Cover the right flank of a floor-cleaning robot, above the wheel skirt. The panel comes off whenever the battery is changed, and people lean on it, so it must not drum or feel soft.

x from the centreline, y rearward from mid-length, z from the floor:
- Flank plane at x 400. From z 905 the body slopes inward at about 45° to the roof's edge at x 374.
- Front and rear covers end at y ±285.
- Skirt: top at z 338, from y −165 rearward. Ahead of it, the bumper's corner comes up to z 295 and slides up to 20 mm rearward when struck. A laser looks out below z 298, through a slot that ends before the flank.
- Frame: a diagonal brace out to x 370, its screw heads to x 373 at (y 226, z 470) and (y −226, z 770).
- Fixing points on the frame: push-in sockets at y ±226, z 380 and 838, in a face at x 365; M4 threads at (y −262, z 427), in a face at x 368, and (y 269, z 592), in a face at x 396.5.

Indoors, wiped with detergent. 300 a year.

Leaning is what decides the shape. A flat sheet more than half a metre each way would give, so I form an eight-sided pocket into it, 333 × 309 mm and 20 mm deep. Its walls lean by about 45° or more, so they stiffen the sheet and still leave the mould. Behind the pocket the wall ends at x 376.5 and leaves 6.5 mm to the brace, whose screw heads lie outside the pocket.

With the wall alone, the panel would still feel soft in the pocket. Its floor is a flat sheet of 293 × 255 mm, and a push of 100 N at the middle bends it about 4 mm (reckoned as a disc of 135 mm radius, clamped at its edge, in ABS of 2200 MPa). So a 3 mm ABS sheet of 270 × 230 mm, its corners cut off by 40 mm, is bonded flat behind the floor. The floor then bends about 1 mm, since its outer 12 mm stay single, and 3.5 mm is left to the brace.

The front edge is softer still. It is flat, lies 180 mm ahead of the pocket and has no fixing between z 427 and 838, so the same push bends it about 25 mm (reckoned as a strip 180 mm wide and 411 mm long, fixed at both ends). Before the panel is made, an aluminium angle of 20 × 20 × 2 mm must be added, bonded inside along this edge from z 440 to 890. Between the fixings it bends less than 1 mm. It reaches in to x 376.5, 8.5 mm short of the face that takes the front screw. The model below has the sheet in one with the panel, but the angle is still missing, and without it the front edge feels soft. The studs and the spacer are pieces of their own.

The panel is vacuum-formed ABS with a 3.5 mm wall, routed and painted. Its top folds over the shoulder to x 375, which stiffens that edge too. Below, it stops at z 340 over the skirt, and a tongue at the front runs down to z 298, 3 mm above the bumper's corner.

Four studs bonded inside push into the sockets, and only two M4 screws, through 4.5 mm holes, have to come out to free the panel. The front screw's thread lies deep, so a 28.5 mm spacer is bonded inside round its hole; without it the screw would pull the panel inward.

The part in CadQuery (millimetres):

```python
"""Right side panel. The robot's right is -x here, so the brief's x 400 is x -400."""

import cadquery as cq

CLEAR = {3: 3.4, 4: 4.5, 5: 5.5, 6: 6.6, 8: 9}
HALF_W, NOSE, CORNER = 400, 445, 160
SIDE_Y = NOSE - CORNER
WALL, SEAM, TRIM_R, CREASE_R, VALLEY_R = 3.5, 1.5, 4, 10, 4
SLOT_Z = 254
CHIN_Z = 298
BELT_Z = 338
SHOULDER_Z = 905
LEDGE_Z = 930
ROOF_Z = 1027
HEIGHT = 1080
ROOF_X = 280
WAIST = 22
ROOF_RUN = (HALF_W - ROOF_X) / (ROOF_Z - SHOULDER_Z)
LEDGE_X = HALF_W - ROOF_RUN * (LEDGE_Z - SHOULDER_Z)
POCKET_Y, POCKET_Z, POCKET_CUT, POCKET_DEEP, POCKET_RAMP = (-103, 230), (443, 752), 52, 20, 34
BACKING_Y, BACKING_Z, BACKING_CUT, BACKING_T = (-71, 199), (475, 705), 40, 3
SKIRT_Y = -165
HOOP_Z = (427, 810)
FLANK_SCREWS = [(-262, HOOP_Z[0]), (269, 592)]


def facet(point, normal):
    return cq.Plane(origin=point, normal=normal)


def faceted(planes, inset=0):
    """The solid that lies behind all the facets, each moved in by inset."""
    solid = cq.Workplane("XY").box(2400, 2400, 2400)
    for plane in planes:
        behind = cq.Workplane(plane).workplane(offset=-inset).rect(8000, 8000).extrude(-8000)
        solid = solid.intersect(behind)
    return solid


def blend(core, inset):
    """Grows a faceted core out to inset under the skin, which rounds its ridges, and fillets its valleys."""
    form = core.solids().shell(CREASE_R - inset).union(core)
    body = form.val()

    def is_valley(edge):
        if edge.Length() < 0.001:
            return False
        middle = edge.positionAt(0.5)
        normals = [face.normalAt(middle) for face in edge.ancestors(body, "Face").Faces()]
        return (normals[0] - normals[-1]).Length > 0.05

    return form.edges().filter(is_valley).fillet(VALLEY_R + inset)


def flank_form(inset):
    """The shape of the left side panel, with its shoulder and its eight-sided pocket."""
    (y0, y1), (z0, z1) = POCKET_Y, POCKET_Z
    flank = [
        facet((HALF_W, 0, 0), (1, 0, 0)),
        facet((HALF_W, 0, SHOULDER_Z), (1, 0, ROOF_RUN)),
        facet((HALF_W - WAIST, 0, CHIN_Z), (1, 0, -WAIST / (BELT_Z - CHIN_Z))),
    ]
    pocket = [facet((HALF_W - POCKET_DEEP, 0, 0), (-1, 0, 0))]
    for s, y, z, run in ((-1, y0, z0, POCKET_DEEP), (1, y1, z1, POCKET_RAMP)):
        pocket += [
            facet((HALF_W, y, 0), (-1, s, 0)),
            facet((HALF_W, 0, z), (-run, 0, s * POCKET_DEEP)),
            facet((HALF_W, y, z0 + POCKET_CUT), (-1.4, s, -1)),
            facet((HALF_W, y, z1 - POCKET_CUT), (-1.4, s, 1)),
        ]
    core = faceted(flank, CREASE_R).cut(faceted(pocket, -CREASE_R))
    return blend(core, inset)


def make_left_side_panel():
    end = SIDE_Y - SEAM
    limits = cq.Workplane("XY", origin=(LEDGE_X, -end, CHIN_Z)).box(
        500 - LEDGE_X, 2 * end, HEIGHT - CHIN_Z, centered=False
    )
    panel = flank_form(0).intersect(limits).cut(flank_form(WALL))

    # The sheet bonded behind the pocket's floor, drawn in one with it. Studs and spacer are pieces of their own; the front edge's aluminium angle is still missing
    (y0, y1), (z0, z1), cut = BACKING_Y, BACKING_Z, BACKING_CUT
    backing = [(y0 + cut, z0), (y1 - cut, z0), (y1, z0 + cut), (y1, z1 - cut), (y1 - cut, z1), (y0 + cut, z1), (y0, z1 - cut), (y0, z0 + cut)]
    panel = panel.union(
        cq.Workplane("YZ", origin=(HALF_W - POCKET_DEEP - WALL, 0, 0))
        .polyline(backing)
        .close()
        .extrude(BACKING_T, both=True)  # its outer half lies within the floor
    )

    skirt = (
        cq.Workplane("YZ")
        .polyline([(SKIRT_Y - SEAM, SLOT_Z), (NOSE, SLOT_Z), (NOSE, BELT_Z + 2), (SKIRT_Y - SEAM, BELT_Z + 2)])
        .close()
        .extrude(700)
        .edges("|X")
        .fillet(TRIM_R)
    )
    screws = (
        cq.Workplane("YZ", origin=(HALF_W, 0, 0))
        .pushPoints(FLANK_SCREWS)
        .circle(CLEAR[4] / 2)
        .extrude(12, both=True)
    )
    return panel.cut(skirt).cut(screws)


def make_right_side_panel():
    return make_left_side_panel().mirror("YZ")


result = make_right_side_panel()
```
